Middle gear of a small three-stage reduction: it is driven at 4:1 and drives at 36:14. It runs on a fixed 2 mm steel pin between bosses 7.8 mm apart. Count along the pin from the first boss.

- Driving pinion: 9 teeth, module 0.5, 20°, shift +0.7, 5.95 mm over the tips, 3.65 mm at the root, 11.45 mm away, from 4.1 to 7.9 mm.
- Driven gear: 36 teeth, same module, shift −0.2, 18.9 mm over the tips, 12.5 mm away, from 0.4 to 3.9 mm.
- On the driven gear's axis runs a 4 mm axle with an 8 mm shim that ends at 4.0 mm. Leave both free.
- The driving pinion's 6.2 mm shank ends at 4.1 mm.

The worst torque is 93 mN m, when the thread on the output breaks; normal speed is 120 rpm. It is greased once for life, indoors. The yearly number is 20,000.

Thirty-six teeth take the drive and fourteen pass it on, in one acetal moulding, so no joint carries the 93 mN m. At the pinion that torque is 93 / 3.5 = 27 N. On 3.5 mm of shared face, with a form factor of 0.35, the teeth see about 44 MPa; acetal yields near 69.

The large gear starts 0.6 mm beyond the shim and 0.5 mm beyond the neighbour's shank. Its tips end at 19.05 mm, which leaves 1.0 mm to the axle and keeps them off the root of the 9-tooth pinion.

Its 3 mm face is recessed by 0.8 mm on both sides inside 14.4 mm. The remaining 1.4 mm web cools more evenly, and the recess gives the gate a place off the thrust faces.

The 4.4 mm hub ends flush with the toothed rim. The 2.15 mm bore runs freely on the pin, and 7.4 mm of length leaves 0.4 mm of end play.

The model, in build123d:

```python
"""Compound gear. Z runs along the pin from the small gear's end face, 0.2 mm beyond the first boss when the end play is shared equally."""

import math
from build123d import *

RUN_PLAY = 0.15  # of moulded bores on the axle and the ground gear pins
LEAD_IN, ROOT_R = 0.3, 0.5
MODULE, PRESSURE_ANGLE, BACKLASH = 0.5, 20, 0.1
FACE = 3
TOOTH_ROUND = 0.2  # least height of the full round at the bottom of each gap
GEAR_TEETH = 36  # compound gear and output gear
COMPOUND_SHIFT, COMPOUND_TIP_D, COMPOUND_ROOT_D = -0.2, 19.05, 16.7  # its tips work only above the base circle of the 9-tooth driving pinion
PINION_TEETH, PINION_SHIFT, PINION_TIP_D, PINION_ROOT_D = 14, 0.2, 8.3, 5.85
PINION_L = 4.4
COMPOUND_L = 7.4
COMPOUND_HUB_D = 4.4
WEB_D, WEB_RECESS = 14.4, 0.8
GEAR_PIN_D = 2
BASE = (Align.CENTER, Align.CENTER, Align.MIN)


def polar(r, angle):
    return r * math.cos(angle), r * math.sin(angle)


def bore(start, way, d, depth, mouth=LEAD_IN, draft=0):
    """A hole with a lead-in chamfer, to be subtracted; with draft, d is its size at the far end."""
    wide = d / 2 + (depth - mouth) * math.tan(math.radians(draft))
    with BuildPart(mode=Mode.PRIVATE) as hole:
        with BuildSketch(Plane.XZ):
            Polygon((0, 0), (wide + mouth, 0), (wide, mouth), (d / 2, depth), (0, depth), align=None)
        revolve(axis=Axis.Z)
    return Plane(start, z_dir=way) * hole.part


def roots(part, centre, d):
    """The round edge of that size and centre, where a boss or a recess meets a face."""
    return [e for e in part.edges().filter_by(GeomType.CIRCLE) if abs(2 * e.radius - d) < 0.01 and (e.arc_center - Vector(centre)).length < 0.01]


def teeth(count, shift=0, tip_d=None, root_d=None):
    """The outline of an involute gear with round-bottomed gaps, and a tooth on +x."""
    alpha, pitch = math.radians(PRESSURE_ANGLE), MODULE * count / 2
    base = pitch * math.cos(alpha)
    root = root_d / 2 if root_d else pitch + MODULE * (shift - 1.25)
    tip = tip_d / 2 if tip_d else pitch + MODULE * (shift + 1)
    thickness = MODULE * (math.pi / 2 + 2 * shift * math.tan(alpha)) - BACKLASH / 2

    def half(r):
        angle = math.acos(min(base / r, 1))
        return thickness / 2 / pitch + math.tan(alpha) - alpha - math.tan(angle) + angle

    low, step = max(base, root + TOOTH_ROUND), 2 * math.pi / count
    flank = [low + (tip - low) * share for share in (0, 0.1, 0.3, 0.6, 1)]
    with BuildSketch(mode=Mode.PRIVATE) as outline:
        with BuildLine():
            for middle in (k * step for k in range(count)):
                for hand in (-1, 1):
                    Spline(*(polar(r, middle + hand * half(r)) for r in flank))
                ThreePointArc(*(polar(tip, middle + hand * half(tip)) for hand in (-1, 0, 1)))
                ThreePointArc(polar(low, middle + half(low)), polar(root, middle + step / 2), polar(low, middle + step - half(low)))
        make_face()
    return outline.sketch


with BuildPart() as gear:
    extrude(Plane.XY.offset(PINION_L) * teeth(GEAR_TEETH, COMPOUND_SHIFT, COMPOUND_TIP_D, COMPOUND_ROOT_D), FACE)
    for z in (PINION_L, PINION_L + FACE - WEB_RECESS):
        with Locations((0, 0, z)):
            Cylinder(WEB_D / 2, WEB_RECESS, align=BASE, mode=Mode.SUBTRACT)
    extrude(teeth(PINION_TEETH, PINION_SHIFT, PINION_TIP_D, PINION_ROOT_D), PINION_L + WEB_RECESS)
    Cylinder(COMPOUND_HUB_D / 2, COMPOUND_L, align=BASE)
    web = [(0, 0, PINION_L + z) for z in (WEB_RECESS, FACE - WEB_RECESS)]
    fillet(roots(gear, web[0], WEB_D) + roots(gear, web[1], WEB_D) + roots(gear, web[1], COMPOUND_HUB_D), ROOT_R)
    add(bore((0, 0, 0), (0, 0, 1), GEAR_PIN_D + RUN_PLAY, COMPOUND_L), mode=Mode.SUBTRACT)

result = gear.part
```
